- 400,000 a year; each toy car has four.
- Holds one free-turning wheel on the side of the car. The car's halves come apart, so no axle can run across.
- Datum: the face of the plastic boss that the axle goes into, outward positive.
- Boss: 5.8 mm across at its smallest, with a blind hole 6.4 mm deep. The hole will be made to suit the axle.
- Wheel: hub 5.2 mm long, needing 0.4 mm of end play. Its bore will be made to suit.
- Recess in the wheel's outer face: 5.6 mm across and 2.1 mm deep down to the hub. Nothing may stand out of it.
- Load: 15 N across the axle. The wheel must not pull off.
- Indoor use; the end is in sight.

At this number a headed steel pin is the cheapest way to get shank and retaining head in one piece. C10C is made for heading, and nickel keeps the visible end clean.

The shank is 2.5 mm. With the load at the far end of the 5.6 mm that stands out, the stress is 15 × 5.6 / 1.53 = 55 MPa, low for steel. In a 5.8 mm boss it leaves 1.65 mm of plastic all round, and 1.6 mm at the knurl.

It is 12 mm long: 6.4 in the boss and 5.6 outside. Pressed to the floor of the hole, it leaves 5.6 − 5.2 = 0.4 mm of end play, so the press needs no gauge.

The head is 5 mm across and 1 mm high, and stays below the wheel's face. The tip tapers by 0.2 mm over 0.4 mm to enter the hole, and a knurl rolled behind it grips the plastic.

A smooth press fit in plastic slackens with time, and the wheel may then pull off. So the shank has a diamond knurl 3 mm long just behind the taper, 2.6 mm across its crests and of 0.5 mm pitch. The boss's designer is asked for a 2.47 mm hole: the crests then bite (2.6 − 2.47) / 2 = 0.065 mm into its wall, and the plastic that creeps in between them locks the pin. The knurl lies 3 to 6 mm deep in the boss, clear of the wheel, whose designer is asked for a 2.7 mm bore to let it through. The program draws the knurl as a plain band at its crests.

CAD program (FreeCAD, mm):

```python
"""Stub axle, along Z with its head up. Z = 0 is the head's underside, 5.6 mm outward of the boss's face."""

import FreeCAD as App
import Part
from FreeCAD import Vector

AXLE_D = 2.5
AXLE_LONG = 12
AXLE_HEAD = 5
AXLE_HEAD_HIGH = 1.0
KNURL_D, KNURL_LONG = 2.6, 3  # diamond knurl, pitch 0.5, rolled on the shank; drawn as a plain band at its crests

r, head, crest, knurl = AXLE_D / 2, AXLE_HEAD / 2, KNURL_D / 2, 0.4 - AXLE_LONG  # the knurl starts where the taper ends

taper = Part.makeCone(r - 0.2, r, knurl + AXLE_LONG, Vector(0, 0, -AXLE_LONG))
shank = Part.makeCylinder(r, -knurl, Vector(0, 0, knurl))
band = Part.makeCylinder(crest, KNURL_LONG, Vector(0, 0, knurl))
head_disc = Part.makeCylinder(head, AXLE_HEAD_HIGH - 0.3)
head_bevel = Part.makeCone(head, head - 0.5, 0.3, Vector(0, 0, AXLE_HEAD_HIGH - 0.3))

axle = taper.multiFuse([shank, band, head_disc, head_bevel]).removeSplitter()

result = axle
Part.show(result)
```
